- The robot's floor camera needs a mount that holds its aim; the robot relies on it to see steps.
- Datum: midway between two upright posts, on their front faces, at the height of the fixing screws.
- Posts: centres 110 mm to each side, 20 mm wide, one M5 screw each. A 3 mm pin stands 4 mm out of each post, 12 mm below the screw.
- Camera: 90 x 25 x 25 mm, 72 g. The middle of its back lies 126 mm ahead of the datum and 11.5 mm below it. It looks ahead and 30 degrees down. Two M3 threads in its back, 22.5 mm to each side; the cable leaves the back's middle.
- From 70 mm ahead of the datum, the arm runs in a housing at least 94 mm wide, with its floor 38 mm below the datum.
- Jolts from door sills. 200 a year.

One piece of 2 mm mild steel, laser-cut, bent twice and zinc plated, reaches from the posts to the camera. With no joint in between, the aim depends mainly on the two bends. Each may come out 1 degree off. With the camera 832 mm above the floor, 2 degrees make the floor 1.4 m ahead seem about 50 mm too high or too low, enough to hide a step. So each robot's camera must have its true angle measured on a level floor, and stored, before the robot drives by it.

A flange 240 mm wide stands against both posts. Its 3.4 mm holes drop over the pins, which set the height. The arm then runs level, 27 mm below the screws, and its end turns up, leaning forward 30 degrees, so the camera screwed to its front looks 30 degrees down.

In the housing the arm is 80 mm wide, which leaves at least 7 mm on each side. Behind the housing it widens to the full width of the flange, so the load spreads to both posts.

The camera's 0.7 N, centred about 137 mm ahead of the posts, bends an arm 80 x 2 mm in section by roughly 0.05 mm, which doesn't disturb the view. A 12 mm hole behind the camera lets its cable out.

The model, in OpenSCAD:

```openscad
/* Floor camera arm, drawn where it sits in the robot: z is the height above the floor, and ahead is -y.
The brief's datum lies at (0, 10, 856). */

$fn = 96;
eps = 0.01;

SHEET = 2;
// ISO 273 clearance holes
CLEAR_3 = 3.4;
CLEAR_5 = 5.5;

BAY_BACK = -60;
POST_X = 110;
POST_Y = 30;
POST_W = 20;
POST_D = 40;
POST_FRONT = POST_Y - POST_D / 2;
CAMERA_HOLE_X = 22.5;
FLOOR_TILT = 30;
FLOOR_CAMERA = [90, 25, 25];
FLOOR_ARM_Z = 829;
FLOOR_SCREW_Z = 856;
FLOOR_EYE = [0, -138, 832];
DATUM_DROP = 12;
HEIGHT = 1400;

width = FLOOR_CAMERA[0];
height = FLOOR_CAMERA[1];
depth = FLOOR_CAMERA[2];
y = POST_FRONT - SHEET / 2;
half = POST_X + POST_W / 2;

// A point on the robot's left and its twin on the right.
function pair(x, y) = [[x, y], [-x, y]];

// A symmetric outline from the corners of its +x half, listed upward.
function both(half) = concat(half, [for (i = [len(half) - 1 : -1 : 0]) [-half[i][0], half[i][1]]]);

function arc(centre, r, from, to, steps = 24) =
    [for (i = [0 : steps]) let (a = from + (to - from) * i / steps) centre + r * [cos(a), sin(a)]];

// The (y, z) of a point that lies up along the camera's tilted plane and out from it.
function side_view(up, out) = [
    FLOOR_EYE[1] - up * sin(FLOOR_TILT) - out * cos(FLOOR_TILT),
    FLOOR_EYE[2] + up * cos(FLOOR_TILT) - out * sin(FLOOR_TILT)
];

tip = side_view(height / 2, -depth - SHEET / 2);
knee = [tip[0] + (tip[1] - FLOOR_ARM_Z) * tan(FLOOR_TILT), FLOOR_ARM_Z];

// Round holes at points of the XY plane, between two heights above it.
module holes(d, points, start, end) {
    for (p = points)
        translate([p[0], p[1], start - eps])
            cylinder(d = d, h = end - start + 2 * eps);
}

// The sheet's section in (y, z), bent to an inside radius of one thickness.
module section() {
    r = 1.5 * SHEET;
    turn = 90 - FLOOR_TILT;
    heel_bend = [y - r, FLOOR_ARM_Z + r];
    knee_bend = knee + [r * tan(turn / 2), r];
    across = SHEET / 2 * [cos(-90 - turn), sin(-90 - turn)];
    top = FLOOR_SCREW_Z + 10;

    polygon(concat(
        [[POST_FRONT, top]],
        arc(heel_bend, 2 * SHEET, 0, -90),
        arc(knee_bend, 2 * SHEET, -90, -90 - turn),
        [tip + across, tip - across],
        arc(knee_bend, SHEET, -90 - turn, -90),
        arc(heel_bend, SHEET, -90, 0),
        [[POST_FRONT - SHEET, top]]
    ));
}

// The arm seen from above, with its inner corners rounded.
module plan() {
    offset(r = -8) offset(delta = 8)
        polygon(both([
            [width / 2 - 5, -150],
            [width / 2 - 5, BAY_BACK + 10],
            [half, -8],
            [half, POST_FRONT + 1]
        ]));
}

module floor_camera_arm() {
    difference() {
        intersection() {
            rotate([90, 0, 90])
                linear_extrude(2 * half + 2, center = true)
                    section();
            linear_extrude(HEIGHT)
                plan();
        }
        rotate([90, 0, 0]) {
            holes(CLEAR_5, pair(POST_X, FLOOR_SCREW_Z), -POST_FRONT, 0);
            // For the pins under the pair of screws in the posts' front.
            holes(CLEAR_3, pair(POST_X, FLOOR_SCREW_Z - DATUM_DROP), -POST_FRONT, 0);
        }
        translate(FLOOR_EYE) rotate([90 + FLOOR_TILT, 0, 0]) {
            holes(CLEAR_3, pair(CAMERA_HOLE_X, 0), -depth - SHEET, -depth);
            holes(12, [[0, 0]], -depth - SHEET, -depth);
        }
    }
}

floor_camera_arm();
```
